- Closes the drain in the end wall of a cooler, by hand.
- Datum: the outer face of the wall, on the drain's axis.
- Brass socket, flush with that face: M24 × 2 thread right through its 18 mm length, 32 mm outside diameter. The wall round it is polyethylene, and water may creep between the two.
- A flat silicone washer, 40 mm outside, 20.5 mm bore and 2 mm thick, seals the plug; it should stay on the plug.
- Up to 250 mm of water behind it.
- Partly unscrewed, it must let water run while still held by its thread; taken out, it frees the whole bore.
- Wet or gloved fingers; salt water.
- 5,000 a year.

Draining without letting go means that the water must pass through the plug itself. The stem is hollow, 16 mm inside, with four 6 mm outlets 5.5 mm behind the sealing face. Four turns move it 8 mm and bring them clear of the wall, with about 9 mm of stem still in the socket.

The thread covers only the last 10 mm of the 19 mm stem. The rest is a 21 mm neck, on which the 20.5 mm washer stays put. The face is hollowed by 0.6 mm over the brass, so its outer land presses the washer from 17 mm radius outward. That is on the polyethylene, and the leaky joint round the socket lies inside the seal.

It is moulded in polypropylene with a plain stem, then threaded and cross-drilled, which keeps the tool simple. The knob is 46 mm across and 12 mm high, with eight flutes for wet fingers.

CAD program (FreeCAD, mm):

```python
"""Drain plug. A fluted knob on a hollow M24 x 2 stem, whose four outlets run when it is four turns loose. The sealing face is at z = 0."""

import math

import FreeCAD as App
import Part
from FreeCAD import Vector

DRAIN_SOCKET = (24, 32, 18, 18)
KNOB_D, KNOB_H, STEM_L, STEM_CHAMFER, RELIEF_D, RELIEF_L, OUTLET_D, OUTLET_AT = 46, 12, 19, 1.5, 21, 9, 6, 5.5
SEAL_D = 40
SEAL_LAND = 3

Z = Vector(0, 0, 1)


def turned(*points):
    """A profile in XZ, revolved about the z axis."""
    corners = [Vector(x, 0, z) for x, z in points]
    profile = Part.Face(Part.makePolygon(corners + corners[:1]))
    return profile.revolve(Vector(0, 0, 0), Z, 360)


r, land = DRAIN_SOCKET[0] / 2, SEAL_D / 2 - SEAL_LAND

draft = KNOB_H * math.tan(math.radians(1))
plug = Part.makeCone(KNOB_D / 2, KNOB_D / 2 - draft, KNOB_H)
# the seam of the cone goes where a flute removes it
plug.rotate(Vector(0, 0, 0), Z, 22.5)
flutes = []
for i in range(8):
    flute = Part.makeCone(4, 4 + draft, KNOB_H, Vector(KNOB_D / 2 + 2, 0, 0))
    flute.rotate(Vector(0, 0, 0), Z, 22.5 + i * 45)
    flutes.append(flute)
plug = plug.cut(flutes)
plug = plug.cut(turned((0, 3), (KNOB_D / 2 - 4, 3), (KNOB_D / 2 - 3.7, 3 + KNOB_H), (0, 3 + KNOB_H)))

stem = [(r - STEM_CHAMFER, -STEM_L), (r, STEM_CHAMFER - STEM_L), (r, -RELIEF_L), (RELIEF_D / 2, -RELIEF_L), (RELIEF_D / 2, 0)]
plug = plug.fuse(turned((8, 0), (8.3, -STEM_L), *stem))

# hollow over the brass, so that the land presses the washer on the skin outside it
plug = plug.cut(turned((r + 1, 0), (land, 0), (land - 0.5, 0.6), (r + 1.5, 0.6)))

for axis in (Vector(1, 0, 0), Vector(0, 1, 0)):
    start = Vector(0, 0, -OUTLET_AT) - axis * RELIEF_D
    outlets = Part.makeCylinder(OUTLET_D / 2, 2 * RELIEF_D, start, axis)
    plug = plug.cut(outlets)

result = plug
Part.show(result)
```
